- This wheel turns a humanoid's shin. Two steel ropes from a drum in the thigh pull on it.
- The drum measures 76 mm at the ropes' centre, and the ratio must be 1:1.
- Ropes: two of 2.5 mm, side by side, with their middle plane 3.4 mm from the datum. The datum is the flat face of the shin's round eye, 54 mm across and 8.5 mm thick.
- Both ropes share one swaged stop, 14 mm long and 6.2 mm wide. It rises 2 mm above the ropes' centre, its key reaches 4.2 mm below, and seen along the pin its four corners are rounded to 1.6 mm.
- Knee pin: 15 mm, square to the datum.
- An idler turns on the same pin, with its near face 7.2 mm from the datum. The inner ring of its 30 × 42 bearing starts at 8.5 mm and has to be clamped from this side.
- Peak torque 87 N m either way; travel 110 degrees.
- Indoors, with oiled ropes. 60 a year.

At 87 N m the ropes pull with 2 × 87 / 0.076 = 2.3 kN, and friction alone shouldn't have to hold them. The stop drops into a notch 14.15 mm long. The rounded corners and the ropes' grooves leave it about 6.5 mm² of flat notch wall, 3.7 under the ropes and 2.8 beside them. It bears there with about 2,290 / 6.5 = 350 MPa, which 7075-T6 aluminium takes, as it yields at about 500.

The wheel is turned from bar, then notched and drilled. Each rope has its own round groove, with a 0.6 mm crest between them, so neither can climb on the other. The rims stand 2 mm above the ropes' centre. At 6.8 mm wide the wheel clears the idler by 0.4 mm.

A 33 mm boss stands out 1.7 mm to meet the bearing's inner ring and nothing else.

Six countersunk M4 screws on a 44 mm circle pass the torque to the shin, 0.66 kN each, and leave the outer face flat for the idler. Six 11 mm holes between them save weight.

CAD program (CadQuery, mm):

```python
"""Knee pulley. Its boss bears on the inner ring of the idler's bearing.
The knee pin lies along z; the datum, the shin's face, is at z = -5.5, and the idler lies toward +z."""

import cadquery as cq

EDGE = 0.3
CLEARANCE = 4.5  # M4
HEAD = 8.96  # ISO10642, M4
BEARING_BORE = 15  # 6002

THIN_PLATE = 5
CHANNEL_OUT = 15
KNEE_FACE = CHANNEL_OUT + THIN_PLATE
DRUM_D = 76
ROPE = 2.5
PULLEY_RIM, RIM_T, DRUM_LENGTH, GROOVE_PLAY, CREST = 2, 0.8, 25.5, 0.2, 0.6  # the crest parts the two ropes' grooves
TWIN = (-ROPE / 2, ROPE / 2)
TWIN_W = 2 * ROPE + GROOVE_PLAY
PULLEY_W = TWIN_W + 2 * RIM_T
STOP_LENGTH = 14
STOP_PLAY = 0.15  # along the rope; the retaining compound fills it
NOTCH_DEPTH = 4.4
NOTCH_CORNER = 1.6
DRUM_ROPE = PULLEY_W / 2 - DRUM_LENGTH
KNEE_ROPE_X = KNEE_FACE + DRUM_ROPE


def turned(*points):
    """A round piece, from (radius, z) corners."""
    return cq.Workplane("XZ").polyline(points).close().revolve(360, (0, 0), (0, 1))


def rope_groove(d, rope, z):
    return (
        cq.Workplane("XZ")
        .center((d + GROOVE_PLAY) / 2 + PULLEY_RIM, z)
        .slot2D(2 * PULLEY_RIM + rope + GROOVE_PLAY, rope + GROOVE_PLAY)
        .revolve(360, (-(d + GROOVE_PLAY) / 2 - PULLEY_RIM, 0), (-(d + GROOVE_PLAY) / 2 - PULLEY_RIM, 1))
    )


def twin_groove(d, z):
    floor, top = (d - ROPE) / 2 + CREST, d / 2 + PULLEY_RIM + 1
    groove = turned((floor, z + TWIN[0]), (top, z + TWIN[0]), (top, z + TWIN[1]), (floor, z + TWIN[1]))
    for offset in TWIN:
        groove = groove.union(rope_groove(d, ROPE, z + offset))
    return groove


def stop_notch(d, z, depth):
    """The stop drops into it as the ropes are laid in their grooves, and pulls against its walls."""
    floor = d / 2 - NOTCH_DEPTH
    return (
        cq.Workplane("XY", origin=(-(floor + d) / 2, 0, z))
        .rect(d - floor, STOP_LENGTH + STOP_PLAY)
        .extrude(depth)
        .edges("|Z")
        .fillet(NOTCH_CORNER)
    )


KNEE_PULLEY_IN = KNEE_ROPE_X - PULLEY_W / 2
RELAY_COLLAR = 33
RELAY_SEAT, KNEE_PULLEY_OUT = 3, KNEE_PULLEY_IN + PULLEY_W

bore, collar, rim = BEARING_BORE / 2, RELAY_COLLAR / 2, DRUM_D / 2 + PULLEY_RIM

pulley = turned(
    (bore + EDGE, KNEE_PULLEY_IN),
    (rim - EDGE, KNEE_PULLEY_IN),
    (rim, KNEE_PULLEY_IN + EDGE),
    (rim, KNEE_PULLEY_OUT - EDGE),
    (rim - EDGE, KNEE_PULLEY_OUT),
    (collar, KNEE_PULLEY_OUT),
    (collar, RELAY_SEAT - EDGE),
    (collar - EDGE, RELAY_SEAT),
    (bore + EDGE, RELAY_SEAT),
    (bore, RELAY_SEAT - EDGE),
    (bore, KNEE_PULLEY_IN + EDGE),
)

outer_face = cq.Workplane("XY", origin=(0, 0, KNEE_PULLEY_OUT))

result = (
    pulley
    .cut(twin_groove(DRUM_D, KNEE_ROPE_X))
    .copyWorkplane(outer_face)
    .polarArray(52 / 2, 0, 360, 6)
    .hole(11)
    .cut(stop_notch(DRUM_D, KNEE_PULLEY_IN, PULLEY_W))
    .copyWorkplane(outer_face)
    .polarArray(44 / 2, 30, 360, 6)
    .cskHole(CLEARANCE, HEAD, 90)
)
```
